This ring closes the open side of a small fan impeller, 65 mm across, that turns at up to 23,000 rpm and must be balanced. The datum is the shaft's axis and the blade side of the back plate, which is PA6-GF30. Before the weld, which closes by 0.3 mm, the air passage is to be 3.9 mm high at the rim and 0.3 mm higher for each millimetre inward. Nine blades, 1.2 mm thick at the back plate and narrowing by 0.6° a side toward their edges, follow arcs from radius 16.9 to 31 mm, sweeping 62° by way of radius 24 mm at 36°, clockwise on the way out as seen from the back plate. Their edges reach 0.2 mm past the passage, and weld ridges on them 0.3 mm more. The fixed housing has an inlet 32.6 mm across; from there its floor runs parallel to the passage, 2.2 mm beyond it. Air that leaks back between ring and housing is lost. 20,000 a year.

The ring has to weld to the blades, so it takes their material, PA6-GF30, and is injection moulded. At 78 m/s the rim sees about 1,360 x 78² = 8.3 MPa, which 1.5 mm of this nylon carries easily.

Its upper face follows the passage. Nine grooves 0.5 mm deep take the blades' edges with their weld ridges. They centre the ring before the weld, which keeps the imbalance small, and they hold each blade from both sides.

Once welded, the underside clears the housing's floor by 1 mm. Round the eye, 29 mm across, a lip 1.2 mm thick reaches 2 mm down into the inlet with 0.6 mm of clearance all round. Air that leaks back has to pass this narrow ring gap.

CAD program (build123d, mm):

```python
"""Impeller shroud, placed as before the weld. Z is the shaft's axis; the blade side of the back plate lies at z = 39.6, and the ring below it."""

import math
from build123d import *

DRAFT = 1
INLET_Z = 21
BOWL_SLOPE = 0.3
IMPELLER_R = 32.5
IMPELLER_Z = 41
IMPELLER_T = 1.4
EYE_R = 14.5
TIP_H = 3.9
SHROUD_T = 1.5
SHROUD_LIP = 4
BLADES, BLADE_T, BLADE_SWEEP, BLADE_SUNK, EYE_WALL = 9, 1.2, 62, 0.5, 1.2  # the blades stand in grooves, which centre the shroud


def at(z, sketch):
    return Plane.XY.offset(z) * sketch


def polar(radius, angles):
    return [(radius * math.cos(math.radians(a)), radius * math.sin(math.radians(a))) for a in angles]


def prism(sketch, z0, z1, draft=DRAFT, mode=Mode.ADD):
    """The sketch at z0, extruded to z1 and narrowing by the draft."""
    extrude(at(z0, sketch), abs(z1 - z0), dir=(0, 0, 1 if z1 > z0 else -1), taper=draft, mode=mode)


def spin(points, mode=Mode.ADD):
    """The profile of (radius, z) points, revolved about Z."""
    with BuildSketch(Plane.XZ) as s:
        with BuildLine():
            Polyline(*points, close=True)
        make_face()
    revolve(s.sketch, Axis.Z, mode=mode)


def shroud_z(r):
    """The shroud's upper face, on which the blades stand."""
    return IMPELLER_Z - IMPELLER_T - TIP_H - BOWL_SLOPE * (IMPELLER_R - r)


def blade_outline(thick):
    inner, outer = EYE_R + EYE_WALL + 1.2, IMPELLER_R - BLADE_T - 0.3
    line = Edge.make_three_point_arc((inner, 0), *polar((inner + outer) / 2, [-0.58 * BLADE_SWEEP]), *polar(outer, [-BLADE_SWEEP]))
    with BuildSketch() as s:
        with PolarLocations(0, BLADES):
            SlotArc(line, thick)
    return s.sketch


def blades(thick, sunk, draft):
    """Down from the back plate, so far into the shroud's upper face."""
    with BuildPart() as p:
        prism(blade_outline(thick), IMPELLER_Z - IMPELLER_T, shroud_z(EYE_R) - 1, draft)
        spin([(0, INLET_Z), (IMPELLER_R, INLET_Z), (IMPELLER_R, shroud_z(IMPELLER_R) - sunk), (0, shroud_z(0) - sunk)], Mode.SUBTRACT)
    return p.part


lip, low = EYE_R + EYE_WALL, shroud_z(EYE_R) - SHROUD_LIP
with BuildPart() as p:
    spin([(EYE_R, low), (lip, low), (lip + 0.05, shroud_z(lip) - SHROUD_T), (IMPELLER_R, shroud_z(IMPELLER_R) - SHROUD_T), (IMPELLER_R, shroud_z(IMPELLER_R)),
          (lip, shroud_z(lip)), (EYE_R + 0.05, shroud_z(lip) - 1)])
    add(blades(BLADE_T, BLADE_SUNK, 0), mode=Mode.SUBTRACT)

result = p.part
```
